Each of a machine's two table drives is an aluminium bed under a sheet cover, and both its ends need closing. That makes four ends a machine and 800 a year.

Take the middle of the bed's lower end edge as datum, x across and z up. The bed is 100 mm wide with side walls 20 mm high, and has M4 threads at (±46, 15.5). The cover's end tab lies in the same plane as the bed's end. The cover is 101 mm wide, its top is at z = 38, and it has M3 nuts at (±40.5, 31).

At the front end only, an M4 screw at (0, 31) draws the belt's idler toward the end and bears on your part with 120 N. The belt's tension must not drift. The ends are in view and within reach of the operator.

One plate serves all four ends. It carries the belt screw's hole everywhere, and at the rear that hole stays empty, which is simpler than stocking two versions.

The outline follows bed and cover: 101 x 38 mm. The plate is laser-cut from the decks' 7.94 mm 6061, so it needs no stock of its own, then drilled in a jig and anodised. Left square and sharp, its corners and edges could cut the operator's hand, and the upper corners would stand out over 1 mm beyond the cover's bends. So the laser rounds those two to 3 mm, like the bends, and the lower two to 1 mm, and the outer edges of both faces are broken by 0.5 mm ahead of the anodising. A wider break would run under the 8 mm heads of the bed's M4 screws.

The belt screw decides whether that thickness is enough. With 120 N in the middle of the 92 mm between the bed's screws, the plate sees under 10 MPa and bends about 0.02 mm. A 3 mm plate would bend over 0.3 mm, and the belt would feel it.

The holes are 4.5 mm for the M4 screws and 3.4 mm for the M3, which takes up small differences between the bed and its cover.

The model, in CadQuery:

```python
"""Y end plate."""

import cadquery as cq

SIDES = (-1, 1)
PLATE_8 = 7.94
CLEAR = {3: 3.4, 4: 4.5}
STRIP_TOP = 38
STRIP_HALF = 50.5
END_SCREW_X, END_SCREW_Z, STRIP_SCREW_X, TENSION_Z = 46, 15.5, 40.5, 31
LOWER_R, UPPER_R, EDGE_BREAK = 1, 3, 0.5  # the upper corners are rounded like the cover's bends


def make_y_end_plate():
    """Origin: the middle of its inner lower edge."""
    return (
        cq.Workplane("XZ")
        .rect(2 * STRIP_HALF, STRIP_TOP)
        .extrude(PLATE_8)
        .translate((0, 0, STRIP_TOP / 2))
        .edges("|Y").edges("<Z").fillet(LOWER_R)
        .edges("|Y").edges(">Z").fillet(UPPER_R)
        .faces("<Y or >Y").edges().chamfer(EDGE_BREAK)  # outer and inner rim, both within the operator's reach
        .copyWorkplane(cq.Workplane("XZ"))
        .pushPoints([(s * END_SCREW_X, END_SCREW_Z) for s in SIDES] + [(0, TENSION_Z)])
        .circle(CLEAR[4] / 2)
        .cutBlind(PLATE_8)
        .copyWorkplane(cq.Workplane("XZ"))
        .pushPoints([(s * STRIP_SCREW_X, TENSION_Z) for s in SIDES])
        .circle(CLEAR[3] / 2)
        .cutBlind(PLATE_8)
    )


result = make_y_end_plate()
```
